A soft seal sits in each end of a ball screw nut. It needs a cover that clamps its foot and shields its sleeve.

- Nut's end face (datum): a seat 31 mm across holds the seal. Four M1.6 threads, 4 mm deep, lie on a 35 mm circle, 90° apart.
- Seal's foot: flush with the datum, except for a bead 29.4 mm in mean diameter and 0.6 mm wide, 0.3 mm proud. It must be pressed flat, with an estimated 150 N.
- Seal's sleeve: 27 mm across at the datum, 25.5 mm at its end 8 mm out. It must be free to spread 0.3 mm all round.
- The rear cover passes through a 40 mm bore.
- Height: 10 mm at most.
- In transit a wire clip may knock on the outer end with 60 N.
- Coolant mist, grease. 8,000 a year, one design for both ends.

Both ends share one injection mould. Acetal is stiff enough to press the bead and is not harmed by grease.

The cap is 39.5 mm across, so it passes the 40 mm bore. The flange part is 5 mm high, and a collar 30.5 mm across rises to 8 mm, level with the sleeve's end. The bore tapers with the sleeve, from 28.1 mm across at the datum to 26.6 mm at the outer end, 0.55 mm clear of it all round when the cap is centred. But only the screws place the cap, and their 1.9 mm holes let it sit 0.15 mm off centre. That leaves the sleeve 0.4 mm at worst. A bore only 0.35 mm clear would leave it 0.2 mm on one side, 0.1 mm short of its need. The ring over the bead is 1.45 mm wide and still covers it.

A solid flange would sink as it cools, so four curved pockets, 3.2 mm deep, core it from behind. They leave walls of 1.45 to 1.9 mm, a ring that bears on the bead, and solid lands at the screws. Draft is 1°.

M1.6 x 8 screws pass through 1.9 mm holes and enter the nut by 3 mm. Under 3.2 mm heads, 150 N gives 150 / (4 x 5.2) = 7 MPa, which acetal bears.

CAD program (CadQuery, mm):

```python
"""End cap."""

from math import radians, sin, tan
import cadquery as cq

EDGE = 0.3
CAP_D, CAP_H, STEP_D, STEP_H, LEDGE, CAP_ROUND, DRAFT = 39.5, 5, 30.5, 8, 0.5, 0.4, 1
POCKET_CIRCLE, POCKET_W, POCKET_H, POCKET_SPAN = 33.6, 2.6, 3.2, 66  # cored from behind
SCREW_CIRCLE = 35
SCREWS = 4
SCREW_HOLE = 1.9
NOSE_D = 25.5
SLEEVE_D = 27
SLEEVE_ROOM = 0.55  # play in the screw holes can take 0.15 of it

lean = sin(radians(DRAFT))
rim = CAP_D / 2 - lean * CAP_H
step_top = STEP_D / 2 - lean * (STEP_H - CAP_H)

near = cq.selectors.NearestToPointSelector
section = (
    cq.Sketch()
    .polygon([
        (SLEEVE_D / 2 + SLEEVE_ROOM, 0),
        (CAP_D / 2, 0),
        (rim, CAP_H - LEDGE),
        (rim - LEDGE, CAP_H - LEDGE),
        (rim - LEDGE, CAP_H),
        (STEP_D / 2, CAP_H),
        (step_top, STEP_H),
        (NOSE_D / 2 + SLEEVE_ROOM, STEP_H),
        (SLEEVE_D / 2 + SLEEVE_ROOM, 0),
    ])
    .vertices(near((rim, CAP_H - LEDGE, 0))).chamfer(EDGE).reset()
    .vertices(near((step_top, STEP_H, 0))).chamfer(EDGE).reset()
    .vertices(near((STEP_D / 2, CAP_H, 0))).fillet(CAP_ROUND).reset()
)
cap = cq.Workplane("XZ").placeSketch(section).revolve(360, (0, 0, 0), (0, 1, 0))

# arc slot, drafted, with round ends and a rounded floor
mid = POCKET_CIRCLE / 2
foot = POCKET_W / 2
head = foot - POCKET_H * tan(radians(DRAFT))
arc = (
    cq.Workplane("XZ")
    .polyline([(mid - foot, 0), (mid + foot, 0), (mid + head, POCKET_H), (mid - head, POCKET_H)])
    .close()
    .revolve(POCKET_SPAN, (0, 0, 0), (0, 1, 0))
)
end = (
    cq.Workplane("XZ")
    .polyline([(mid, 0), (mid + foot, 0), (mid + head, POCKET_H), (mid, POCKET_H)])
    .close()
    .revolve(180, (mid, 0, 0), (mid, 1, 0))
)
pocket = (
    arc
    .union(end.rotate((0, 0, 0), (0, 0, 1), POCKET_SPAN))
    .union(end.mirror("XZ"))
    .faces(">Z").edges().fillet(2 * CAP_ROUND)
)
for i in range(SCREWS):
    start = (i + 0.5) * 360 / SCREWS - POCKET_SPAN / 2
    cap = cap.cut(pocket.rotate((0, 0, 0), (0, 0, 1), start))

screws = (
    cq.Workplane("XY")
    .polarArray(SCREW_CIRCLE / 2, 0, 360, SCREWS)
    .circle(SCREW_HOLE / 2)
    .extrude(STEP_H)
)

result = cap.cut(screws)
```
